We need the backbone of a 1.3 kg walking robot, 400 a year, for indoor use with frequent falls. Datum: midway between the leg-turning axes, on their horn faces; x left, y rearward, z up.

- Leg servos: axes x ±37, y 0; caps seat at z 6.8; the horns' 10 mm necks turn on the axes up to z 6.3; 2 mm case screws at x ±8 and ±44, y ±7. Each leg twists with up to 0.85 N m.
- Thrust rings, 29 mm across, turn on those axes up to z 5.65 and must run free, but bear on this part from below when a leg tilts or lands.
- Battery: 85 x 17 x 29 mm, centred at y -19.5, beside the servos.
- Controller: front face y 15.5; M2.5 screws at x ±31.5, z 40.5 and 79.5. Its battery plug points forward at x 0, z 77.
- Side plates: inner faces x ±48; screws at (y, z) 18, 15; 18, 86; -31, 24.
- Neck bridge: rear face y 11.5; screws x ±21, z 88; a tongue reaches rearward over this part, underside z 94.
- Chest cover: screws x ±43, y -33.3, z 8.9, on a face 25.5 degrees off vertical, its lower edge rearmost.

Servos and battery want a floor, the controller wants a wall, and everything must stay in line after a fall. One folded piece does both: 5052 sheet, laser-cut, with the floor bent forward from the wall.

The gap from ring to servo cap is 6.8 - 5.65 = 1.15 mm. A 1 mm floor fills it and leaves 0.15 mm for the rings to run free.

The wall stands at y 11.5 to 12.5. Its 25 x 48 mm middle window lets the battery plug through, and further windows save mass. Flanges along its sides carry nuts for the side plates. Between the nuts they are cut back to a narrow lip, which still stiffens the wall.

Two tabs rise from the floor at x ±47. They take the forward side-plate screws and also stop the battery, with 4.5 mm at each end for padding. Two 9 mm slots let a strap pass round battery and floor. The front edge folds up by 64.5 degrees into two lips that match the chest cover's slope.

CAD program (FreeCAD, mm):

```python
"""Torso frame. The wall carries the controller. The floor carries both hip yaw servos and the battery, bears on the thrust rings when a leg tilts or lands, and ends in two lips for the chest cover."""

import math
import FreeCAD as App
import Part
from FreeCAD import Vector

SHEET = 1.0
FOLD = 2 * SHEET  # from a fold's start to the outer face of its flange; the inside radius is one thickness
CLEAR_M2 = 2.2
WIDE_M2 = 2.5  # for screws whose place depends on a fold
CLINCH_HOLE, STANDOFF_HOLE = 3.8, 4.2  # for miniature self-clinching nuts M2 and standoffs M2.5
SERVO_L, SERVO_W = 43, 21
SERVO_CAP = 19.7
OFFSET = (SERVO_L - SERVO_W) / 2  # from the output axis to the middle of the case
CORNER_X = 18
CORNER_Y = 7
CASE_HOLES = [(-OFFSET + x, y) for x in (-CORNER_X, CORNER_X) for y in (-CORNER_Y, CORNER_Y)]
SPAN = 26.5  # from the servo's own zero to its horn's face; SERVO_CAP counts from there too
HORN_NECK = 10
LEG_X = 37
TORSO_X = 48  # inner faces of the side plates
BRIDGE_GAP = 0.3
FLOOR_Z = SPAN - SERVO_CAP - SHEET  # the floor's underside; z = 0 lies on the faces of the hip yaw horns
FLOOR_STEP, FLOOR_CORNER, YAW_HOLE = -11.5, (36, -27.5), HORN_NECK + 1
WALL_Y, WALL_TOP, WALL_RADIUS = SERVO_W / 2 + SHEET, 94, 2.5
WALL_WINDOWS = [(3, 41, 15, 35), (17, 41, 46, 74), (27, 41, 85, 91)], (-12.5, 12.5, 42, 90)  # on each side, and in the middle
TAB = 8.5
WAIST, WAIST_END = 4.5, 12  # between its two nuts, a long flange of the wall is only a stiffening lip
FLOOR_TAB, FLOOR_TAB_TOP, FLOOR_SCREW, EAR = (-26, -13), 29, (-31, 24), 3.3  # the tabs are the battery's end stops, and their screws pass in front of it
WALL_SCREWS = [(18, 15), (18, 86)]
NECK_SCREWS = [(-21, 88), (21, 88)]
DECK_Z = 98
DECK_FRONT = -30.5
CHEST_FOLDS, CHEST_FACETS = (47.5, 49, 19), (30, 34.5, 38)
CHEST_SCREW = (43, 33.5)
BATTERY, BATTERY_Y = (85, 17, 29), -19.5  # five 2/3A cells side by side
STRAP_W = 8
BOARD_Z = 60
BOARD_HOLES = [(x, y) for x in (-31.5, 31.5) for y in (-19.5, 19.5)]


def outline(circles):
    """A face bounded by arcs on these circles and the lines tangent to them."""
    lines = []
    for (x0, y0, r0), (x1, y1, r1) in zip(circles, circles[1:] + circles[:1]):
        turn = math.atan2(y1 - y0, x1 - x0) - math.acos((r0 - r1) / math.hypot(x1 - x0, y1 - y0))
        out = Vector(math.cos(turn), math.sin(turn), 0)
        lines.append((Vector(x0, y0, 0) + out * r0, Vector(x1, y1, 0) + out * r1))
    edges = []
    for (start, end), (following, _), (x, y, r) in zip(lines, lines[1:] + lines[:1], circles[1:] + circles[:1]):
        edges.append(Part.LineSegment(start, end).toShape())
        if (following - end).Length > 1e-4:
            centre = Vector(x, y, 0)
            out = (end + following) * 0.5 - centre
            out.normalize()
            edges.append(Part.Arc(end, centre + out * r, following).toShape())
    return Part.Face(Part.Wire(edges))


def area(x0, x1, y0, y1, radius=0):
    x0, x1 = sorted((x0, x1))
    return outline([(x0 + radius, y0 + radius, radius), (x1 - radius, y0 + radius, radius),
                    (x1 - radius, y1 - radius, radius), (x0 + radius, y1 - radius, radius)])


def holes(points, diameter):
    return [Part.Face(Part.Wire(Part.makeCircle(diameter / 2, Vector(x, y, 0)))) for x, y in points]


def panel(faces, openings=()):
    """A flat sheet on the XY plane that covers the faces, less the openings."""
    up = Vector(0, 0, SHEET)
    sheet = faces[0].extrude(up)
    for face in faces[1:]:
        sheet = sheet.fuse(face.extrude(up))
    for opening in openings:
        sheet = sheet.cut(opening.extrude(up))
    return sheet


def fold(start, end, up, angle=90):
    """The fold from the edge start-end of a panel's outer face (the panel lies to its left), toward up."""
    section = Part.Face(Part.makePolygon([start, end, end + up * SHEET, start + up * SHEET, start]))
    return section.revolve(start + up * FOLD, end - start, angle)


def side_panel(faces, openings):
    """A panel drawn in y and z, against the right side plate."""
    return panel(faces, openings).rotated(Vector(0, 0, 0), Vector(1, 1, 1), 120).translated(Vector(TORSO_X - SHEET, 0, 0))


YAW_SCREWS = [(s * (LEG_X + x), y) for s in (-1, 1) for x, y in CASE_HOLES]
STANDOFFS = [(x, BOARD_Z + y) for x, y in BOARD_HOLES]
X, Y, Z = Vector(1, 0, 0), Vector(0, 1, 0), Vector(0, 0, 1)

edge, foot, wide = TORSO_X - FOLD, FLOOR_Z + FOLD, TORSO_X - BRIDGE_GAP
lip_angle = 180 - sum(CHEST_FOLDS)

# follow the chest cover from the deck's front down to its lower screws
screw, turn = Vector(0, DECK_FRONT, DECK_Z), App.Rotation()
for angle, length in zip(CHEST_FOLDS, (*CHEST_FACETS[:2], CHEST_SCREW[1])):
    screw = screw + turn.multVec(Vector(0, 0, -FOLD))
    turn = App.Rotation(X, angle) * turn
    screw = screw + turn.multVec(Vector(0, -length, FOLD))
screw = screw + turn.multVec(Vector(0, 0, -SHEET))

rise = (screw.z - FLOOR_Z) / math.sin(math.radians(lip_angle))
setback = FOLD * math.tan(math.radians(lip_angle / 2))
front, seat = screw.y + rise * math.cos(math.radians(lip_angle)) + setback, rise - setback
battery_front, gap = BATTERY_Y - BATTERY[1] / 2, STRAP_W / 2 + 0.5
flange = (foot + 2, WALL_TOP - 2)
stop = outline([(FLOOR_TAB[0], foot, 0), (FLOOR_TAB[1], foot, 0), (FLOOR_TAB[1] - 2, FLOOR_TAB_TOP - 2, 2), (*FLOOR_SCREW, 4), (FLOOR_TAB[0], foot + 8, 0)])

# wall, drawn in x and z
windows = [area(*WALL_WINDOWS[1], WALL_RADIUS)]
for s in (-1, 1):
    for x0, x1, z0, z1 in WALL_WINDOWS[0]:
        windows.append(area(s * x0, s * x1, z0, z1, WALL_RADIUS))
wall = panel(
    [area(-edge + SHEET, edge - SHEET, foot, WALL_TOP), area(-edge, edge, *flange)],
    holes(NECK_SCREWS, WIDE_M2) + holes(STANDOFFS, STANDOFF_HOLE) + windows,
)
wall = wall.rotated(Vector(0, 0, 0), X, 90).translated(Vector(0, WALL_Y + SHEET, 0))
wall_fold = fold(Vector(SHEET - edge, WALL_Y - SHEET, FLOOR_Z), Vector(edge - SHEET, WALL_Y - SHEET, FLOOR_Z), Z)

# floor
floor = panel(
    [
        area(-wide, wide, FLOOR_STEP, WALL_Y - SHEET, 1),
        area(SHEET - edge, edge - SHEET, FLOOR_CORNER[1], FLOOR_STEP),
        area(-FLOOR_CORNER[0], FLOOR_CORNER[0], front, FLOOR_STEP),
        area(-edge, edge, *FLOOR_TAB),
    ],
    holes([(s * LEG_X, 0) for s in (-1, 1)], YAW_HOLE)
    + holes(YAW_SCREWS, CLEAR_M2)
    + [area(-gap, gap, BATTERY_Y + BATTERY[1] / 2, 0, 0.5), area(-gap, gap, front, battery_front)],
).translated(Vector(0, 0, FLOOR_Z))

# long flange of the wall, with its free corners rounded
root = WALL_Y + FOLD
tab = outline([(root, flange[0], 0), (root + TAB - 2, flange[0] + 2, 2), (root + TAB - 2, flange[1] - 2, 2), (root, flange[1], 0)])
waist = area(root + WAIST, root + 2 * TAB, flange[0] + WAIST_END, flange[1] - WAIST_END, 3)

# lip for the chest cover, drawn flat in front of the floor and then folded up
lip = panel(
    [
        area(gap, CHEST_SCREW[0], front - seat - EAR, front),
        area(CHEST_SCREW[0] - EAR - 1, wide, front - seat - EAR, front - seat + EAR, 1),
    ],
    holes([(CHEST_SCREW[0], front - seat)], CLINCH_HOLE),
).translated(Vector(0, 0, FLOOR_Z))

side = fold(Vector(edge, WALL_Y, flange[0]), Vector(edge, WALL_Y, flange[1]), Y).fuse([
    side_panel([tab], [waist] + holes(WALL_SCREWS, CLINCH_HOLE)),
    fold(Vector(edge, FLOOR_TAB[1], FLOOR_Z), Vector(edge, FLOOR_TAB[0], FLOOR_Z), Z),
    side_panel([stop], holes([FLOOR_SCREW], CLINCH_HOLE)),
    fold(Vector(FLOOR_CORNER[0], front, FLOOR_Z), Vector(gap, front, FLOOR_Z), Z, lip_angle),
    lip.rotated(Vector(0, front, foot), X, -lip_angle),
])
other_side = side.mirror(Vector(0, 0, 0), X)

result = wall.fuse([wall_fold, floor, side, other_side]).removeSplitter()
Part.show(result)
```
